- Sits at each end of a sander's idler roller, between the roller's bearing and the part that it is clamped against.
- Axle: an M12 bolt through the middle.
- Bearing side: a sealed 6001 bearing, 12 x 28 x 8 mm, flush with the roller's end. Its inner ring is 17.1 mm outside; the seal and outer ring turn at up to 6,000 rpm.
- Other side: a flat steel plate or washer, 3.2 mm from the bearing.
- Load: 10 kN of clamping from the axle bolt, enough to keep 300 N on the roller from opening the joint.
- Metal and abrasive grit flies off the belt beside it.
- 16,000 a year, four to a tool.

Only the inner ring may be touched, so the bearing side is a neck 17 mm in diameter. With a 12.2 mm bore it has 110 mm² of metal, and 10 kN presses it to 91 MPa. Plain free-cutting steel carries that.

A straight 17 mm ring would do the clamping but leave the seal open to grit. After 1 mm the spacer steps out to 23 mm, so a thin shield stands 1 mm off the seal and covers much of it without rubbing. The same step gives a broader seat against the plate. The total is the 3.2 mm asked for.

At 16,000 a year this is a job for bar stock on a lathe. All the diameters share one axis, and the part is cut off to length. Zinc plating keeps off rust.

The part in CadQuery (millimetres):

```python
"""Axle spacer. Bears on the inner ring, and shields the seal from grit."""

import cadquery as cq

SPACER_D = 17
SPACER_BORE = 12.2
SPACER_L = 3.2
SHIELD_D = 23

result = (
    cq.Workplane("XY")
    .circle(SPACER_D / 2)
    .extrude(1)
    .faces(">Z")
    .workplane()
    .circle(SHIELD_D / 2)
    .extrude(SPACER_L - 1)
    .faces(">Z")
    .workplane()
    .hole(SPACER_BORE)
)
```
